Magnetic switches on the outside of a gripper have to sense its piston. A 6 x 6 mm round magnet must therefore ride with its centre 23.9 mm above the piston's top face, where the piston has a 5 mm hole, 7.5 mm deep. The carrier runs into a blind 9 mm pocket in the housing on the same axis; at full stroke the pocket ends 28.5 mm above the piston. It stops hard at both ends of a 14.4 mm stroke, many times an hour, in greased air at up to 90 °C. Quantity: 1,500 a year.

A steel carrier would draw the field away from the switch, so the post is aluminium 6061-T6, turned from bar.

It is 8 mm in diameter, which leaves 0.5 mm a side in the pocket, and 27.4 mm high, which leaves 1.1 mm at full stroke. A seat of 6.1 mm in its top, 6.5 mm deep, takes the magnet with glue. The magnet ends up 0.5 mm below the rim, so the post and not the brittle magnet would meet anything in the pocket. The wall round it is 0.95 mm.

A spigot of 5.03 mm, 7 mm long, is pressed into the piston's hole. The shoulder above it sets the height, and the hole's spare 0.5 mm makes sure that the shoulder seats. Chamfers at the spigot's tip, the top rim and the magnet's seat lead the fits in.

The model, in CadQuery:

```python
"""Magnet post. Origin: the shoulder that stands on the piston."""

from math import radians, tan
import cadquery as cq

SMALL_LEAD = 0.3
TONGUE_Z = 37
FLOOR_Z = 5
STROKE = 13
WEDGE_ANGLE = 42                                    # from the piston's axis to the flanks of the wedge with which it moves each jaw by STROKE
TRAVEL = STROKE / tan(radians(WEDGE_ANGLE))
PISTON_HEIGHT = TONGUE_Z - TRAVEL - FLOOR_Z         # the cylinder's two ends stop the stroke
PISTON_TOP_Z = FLOOR_Z + PISTON_HEIGHT
POST = 8
POST_TOP_Z = 50
POST_HEIGHT = POST_TOP_Z - PISTON_TOP_Z
POST_SPIGOT, POST_SPIGOT_LENGTH, POST_PRESS = 5, 7, 0.03
MAGNET_SEAT = 6.1
MAGNET_DEPTH = 6.5

result = (
    cq.Workplane("XY")
    .circle(POST / 2)
    .extrude(POST_HEIGHT)
    .faces("<Z")
    .workplane()
    .circle((POST_SPIGOT + POST_PRESS) / 2)
    .extrude(POST_SPIGOT_LENGTH)
    .faces(">Z")
    .workplane()
    .hole(MAGNET_SEAT, MAGNET_DEPTH)
    .faces("<Z or >Z")
    .edges()
    .chamfer(SMALL_LEAD)
)
```
